Round-edged steel frames, 296 mm across, slide into a cassette and must come to rest centred, without metal striking metal. One stop at each side does this for all 25 frames, which occupy heights from 10 to 167 mm above the wall's bottom edge. It sits in an upright slot in the side wall, 10.4 mm wide, 7 mm deep and open up to 175 mm. The slot's floor is 139 mm from the centre plane, and its rear flank 84.3 mm behind the resting frames' centre. M3 screws come through the wall 5 mm in front of that flank, at heights of 16 and 160 mm, and reach 10.2 mm in; the upper one can shift 1 mm each way. With the cassette's rear end down, a stop takes 51 N. It is rinsed in water and dried at 80 °C. Yearly need: 6,000, half for each side.

Acetal is softer than the steel rims, slides well and stands the water. A plain strip, 10 mm wide and 12 mm thick, can be sawn from stock. It fills the 7 mm slot and stands 5 mm out of it, so the slot's floor and rear flank take the 51 N.

The rim meets the strip's inner front corner 128 mm from the centre plane. There it lies √(148² − 128²) = 74.3 mm behind the frame's centre, which is also where the strip's front face comes: 84.3 − 10 = 74.3 mm. The rim's tangent is 30 degrees off the travel, so a 30 degree bevel, 2 mm wide, gives it a face to land on.

At 164 mm long, the strip runs from 6 to 170 mm and covers every frame. The two threaded holes go right through and lie 72 mm either side of the middle. Turned end for end, the strip fits the other wall.

The part in OpenSCAD (millimetres):

```openscad
// Rear stop. The right stop; turned end for end, it is the left one.
// z = 0 is the strip's middle, 88 mm above the wall's bottom edge; -x faces the centre plane, +y the front.

$fn = 96;

SCREW_D = 3;
STOP_W = 10;
STOP_T = 12;
STOP_L = 164;
STOP_BEVEL = 1;  // the face on which the frames' rims land
STOP_ANGLE = 30;
STOP_SCREW_ZS = [-72, 72];

eps = 0.01;

module stop_profile() {
    polygon([
        [-STOP_T / 2, -STOP_W / 2],
        [STOP_T / 2, -STOP_W / 2],
        [STOP_T / 2, STOP_W / 2],
        [-STOP_T / 2 + STOP_BEVEL, STOP_W / 2],
        [-STOP_T / 2, STOP_W / 2 - STOP_BEVEL / tan(STOP_ANGLE)]
    ]);
}

module stop() {
    difference() {
        linear_extrude(height = STOP_L, center = true)
            stop_profile();
        for (z = STOP_SCREW_ZS)
            translate([0, 0, z])
                rotate([0, 90, 0])
                    cylinder(d = SCREW_D, h = STOP_T + 2 * eps, center = true);
    }
}

stop();
```
